Requirements for a wire keeper on a compact winch whose wire leaves at a slant. All positions are from the spool's axis; "up" is away from the bracket's floor.

- The wire is 1 mm thick, on a 20 mm core between flanges 28 mm across and 13 mm over both. It must stay on the spool when slack.
- It leaves sideways and 25° upward, on a line 10.5 mm from the axis on the floor's side. It winds up to 4.6 mm either side of the middle.
- A ceramic guide with a 2.5 mm bore brings it back to the middle 21 mm out along that line. A felt ring before the guide only wipes the wire. The boss that holds both has a flat face, square to the wire, 18 mm out.
- Bracket slot 14.4 mm wide and open above, floor 18 mm below. The roof of the cover, which lifts off, is 18.5 mm above.
- Fixing holes of 2.4 mm at 14.5 mm to each side and 15 mm below.
- The knot and set screw are serviced from above.
- The wire pulls up to 60 N. Make 80 a year.

There is hardly any room between spool and boss, so the keeper carries no guide of its own and only has to let the wire through. Its nose is a flat, square to the wire, 17.5 mm from the axis. That leaves an even 0.5 mm to the boss.

The wire's hole is 7 mm. The guide's bore lets the wire lie 0.75 mm off the middle, so where the wire enters the keeper's hole, about 10 mm out, it can still be 2.8 mm off. With half its thickness that needs 6.6 mm. In a 6 mm hole, a wire that winds close to a flange would rub on the hole's edge, which would stand up to 0.3 mm in its way. At 7 mm it passes with 0.2 mm to spare.

Round the spool the gap is 0.4 mm, too narrow for a 1 mm wire to slip over a flange. Acetal is the material, because wire and flanges may rub on it.

The piece is milled from plate, 13.8 mm thick, and the slanted hole is drilled in a jig. Two 1.7 mm pilot holes take tapping screws from the bracket, and a 10 mm window above reaches the knot and the set screw.

CAD program (CadQuery, mm):

```python
"""Front guard."""

import math
import cadquery as cq

FRONT_AIM = 25
CORE_D = 20
FLANGE_D = 28
WIRE_D = 1
WIRE_R = (CORE_D + WIRE_D) / 2  # the wire leaves on the floor's side of the spool
GUARD_T = 13.8
GUARD_R = 17.5
GUARD_GAP = 0.4
GUARD_WINDOW = 10
GUARD_SCREWS = [(-14.5, -15), (14.5, -15)]
GUARD_PILOT = 1.7
FRONT_WAY = 7  # the wire passes free, from either flange


def on_hood(angle):
    a = math.radians(angle)
    return GUARD_R * math.cos(a), GUARD_R * math.sin(a)


def front_guard_body():
    """Its nose is a flat, square to the wire, which leaves toward -x and up (+y)."""
    hood_end = on_hood(180 - FRONT_AIM)
    toe_x = hood_end[0] - (hood_end[1] + GUARD_R) * math.tan(math.radians(FRONT_AIM))
    return (
        cq.Workplane("XY")
        .moveTo(GUARD_R, 0)
        .threePointArc(on_hood((180 - FRONT_AIM) / 2), hood_end)
        .lineTo(toe_x, -GUARD_R)
        .lineTo(GUARD_R, -GUARD_R)
        .close()
        .extrude(GUARD_T / 2, both=True)
        .edges("|Z")
        .edges("<Y")
        .fillet(2)
    )


FRONT_WAY_L = 15  # runs out fully into the room round the spool

# the wire's way out
front_way = (
    cq.Workplane("YZ", origin=(-GUARD_R, -WIRE_R, 0))
    .circle(FRONT_WAY / 2)
    .extrude(FRONT_WAY_L)
    .rotate((0, 0, 0), (0, 0, 1), -FRONT_AIM)
)
window = cq.Workplane("XZ").circle(GUARD_WINDOW / 2).extrude(-(GUARD_R + 1))

guard = (
    front_guard_body()
    .faces(">Z")
    .workplane(origin=(0, 0, 0))
    .hole(FLANGE_D + 2 * GUARD_GAP)
    .faces(">Z")
    .workplane(origin=(0, 0, 0))
    .pushPoints(GUARD_SCREWS)
    .hole(GUARD_PILOT)
    .cut(front_way)
    .cut(window)
)

result = guard
```
